- Job: hold a drone's compass mast upright and pointing forward.
- Datum: the rod's axis on the upper face of a 1.21 mm sheet bracket, z = 0; +x is forward.
- Below the bracket lies a 1.6 mm plate. Both have holes at y = +10 and y = -8: 3.1 mm in the bracket, 3 mm in the plate.
- For bolting down, the plate offers only slots, 4.5 mm wide and 30 mm long along x, at y = ±17. The bracket has 3.3 mm holes there.
- The rod is 4 mm thick; its end stands at z = 1. A flat facing +x, 1.2 mm from the axis, runs over its last 3 mm.
- A camera's body reaches back to x = 10.5.
- Load: 1 N sideways, 88 mm up.
- No magnetic material; 10,000 a year.

Screws in long slots hold down but don't locate, so the foot needs keys of its own. Two 3 mm pegs pass 2.7 mm down, through the bracket and into the plate's holes. Their unequal spacing lets the mast point only forward. A380 die casting gives pegs, arms and socket in one non-magnetic piece.

The base is a cross, 3 mm thick with arms 9 mm wide. The long arm, 43 mm, reaches both M3 screws. The short one, 19 mm, steadies the mast fore and aft and ends at x = 9.5, short of the camera.

The sideways load makes 1 N x 88 mm, about 0.09 N m, at the root. A 13 mm high socket takes it, flared where it meets the cross. The rod's seat is drilled to 4.1 mm and 9 mm deep, then glued. Under it a cast D-shaped hole fits the rod's flat and stops it turning.

CAD program (CadQuery, mm):

```python
"""Mast foot."""

import math
import cadquery as cq

PEG_L = 1.5
TAB_SLOT_V = 17
M3_CLEAR = 3.3
LEAD_IN = 0.3
MAST_BORE = 4.1
MAST_SOCKET_D = 6.4
MAST_DEPTH = 9
MAST_FLAT = 1.2
MAST_FLAT_PLAY = 0.03
MAST_PEGS, MAST_PEG_D = [(0, 10), (0, -8)], 3  # under the foot; unequal, so that the compass can only look forward
MAST_FOOT_T, MAST_FOOT_W, MAST_FOOT_H, MAST_FOOT_SPUR = 3, 9, 13, 19
BRACKET_T = 1.21
CROSS_FILLET = 0.45


def slope(height, angle):
    return height * math.tan(math.radians(angle))


def drafted(start, end):
    """The prism between two flat outlines."""
    return cq.Workplane(obj=cq.Solid.makeLoft([start, end], True))


def rod(diameter, start, end, angle=0):
    """A round rod between two heights; with an angle it narrows from the first to the second."""
    length, radius = abs(end - start), diameter / 2
    origin, way = cq.Vector(0, 0, start), cq.Vector(0, 0, math.copysign(1, end - start))
    if angle:
        return cq.Workplane(obj=cq.Solid.makeCone(radius, radius - slope(length, angle), length, origin, way))
    return cq.Workplane(obj=cq.Solid.makeCylinder(radius, length, origin, way))


def peg(diameter, start, end, angle=0):
    """A rod with a lead-in at its end."""
    return rod(diameter, start, end, angle).faces(">Z" if end > start else "<Z").edges().chamfer(LEAD_IN)


def cross_outline(height, inset):
    """The outline of the cross at a height, drawn in by a distance."""
    w = MAST_FOOT_W / 2 - inset
    x = (MAST_FOOT_SPUR - MAST_FOOT_W) / 2
    y = TAB_SLOT_V
    c = MAST_FOOT_W / 2 + CROSS_FILLET  # centre of the inner fillets
    m = c - (CROSS_FILLET + inset) * math.sqrt(0.5)
    return (
        cq.Workplane("XY", origin=(0, 0, height))
        .moveTo(x, -w)
        .threePointArc((x + w, 0), (x, w))
        .lineTo(c, w)
        .threePointArc((m, m), (w, c))
        .lineTo(w, y)
        .threePointArc((0, y + w), (-w, y))
        .lineTo(-w, c)
        .threePointArc((-m, m), (-c, w))
        .lineTo(-x, w)
        .threePointArc((-x - w, 0), (-x, -w))
        .lineTo(-c, -w)
        .threePointArc((-m, -m), (-w, -c))
        .lineTo(-w, -y)
        .threePointArc((0, -y - w), (w, -y))
        .lineTo(w, -c)
        .threePointArc((m, -m), (c, -w))
        .close()
        .val()
    )


def mast_socket(start, end):
    """The tapered socket of a mast fitting, flared where it leaves the cross."""
    top = MAST_SOCKET_D / 2
    root = top + slope(end - start, 2)
    flare_r = (1.2**2 + 1.1**2) / (2 * 1.1)  # tangent to the face of the cross
    return (
        cq.Workplane("XZ")
        .moveTo(root + 1.2, start)
        .radiusArc((root, start + 1.1), flare_r)
        .lineTo(top, end)
        .lineTo(0, end)
        .lineTo(0, start - 1)
        .lineTo(root + 1.2, start - 1)
        .close()
        .revolve(360, (0, 0, 0), (0, 1, 0))
    )


def key_outline(height, growth):
    """The D-shaped outline of the key at a height, let out by a distance."""
    radius, flat = MAST_BORE / 2, MAST_FLAT + MAST_FLAT_PLAY
    corner = math.acos(flat / radius)
    x = flat + growth
    y = radius * math.sin(corner) + growth * math.tan(corner / 2)
    return (
        cq.Workplane("XY", origin=(0, 0, height))
        .moveTo(x, y)
        .threePointArc((-radius - growth, 0), (x, -y))
        .close()
        .val()
    )


def mast_key(floor):
    """The cored D-shaped hole that takes the rod's flat, from the floor of the seat out to the fitting's face."""
    return drafted(key_outline(floor, 0), key_outline(0, slope(floor, 5)))


def mast_foot_casting():
    foot = drafted(cross_outline(0, 0), cross_outline(MAST_FOOT_T, slope(MAST_FOOT_T, 3)))
    foot = foot.union(mast_socket(MAST_FOOT_T, MAST_FOOT_H))
    for y in (TAB_SLOT_V, -TAB_SLOT_V):
        foot = foot.cut(rod(M3_CLEAR + 0.4, MAST_FOOT_T, 0, 5).translate((0, y, 0)))
    foot = foot.cut(mast_key(MAST_FOOT_H - MAST_DEPTH))
    for x, y in MAST_PEGS:  # they pass through the camera's bracket into the plate
        foot = foot.union(peg(MAST_PEG_D, 0, -BRACKET_T - PEG_L, 3).translate((x, y, 0)))
    return foot


# the drilled seat of the rod, with a lead-in
result = (
    mast_foot_casting()
    .cut(rod(MAST_BORE, MAST_FOOT_H, MAST_FOOT_H - MAST_DEPTH))
    .cut(rod(MAST_BORE + 2 * LEAD_IN, MAST_FOOT_H, MAST_FOOT_H - LEAD_IN, 45))
)
```
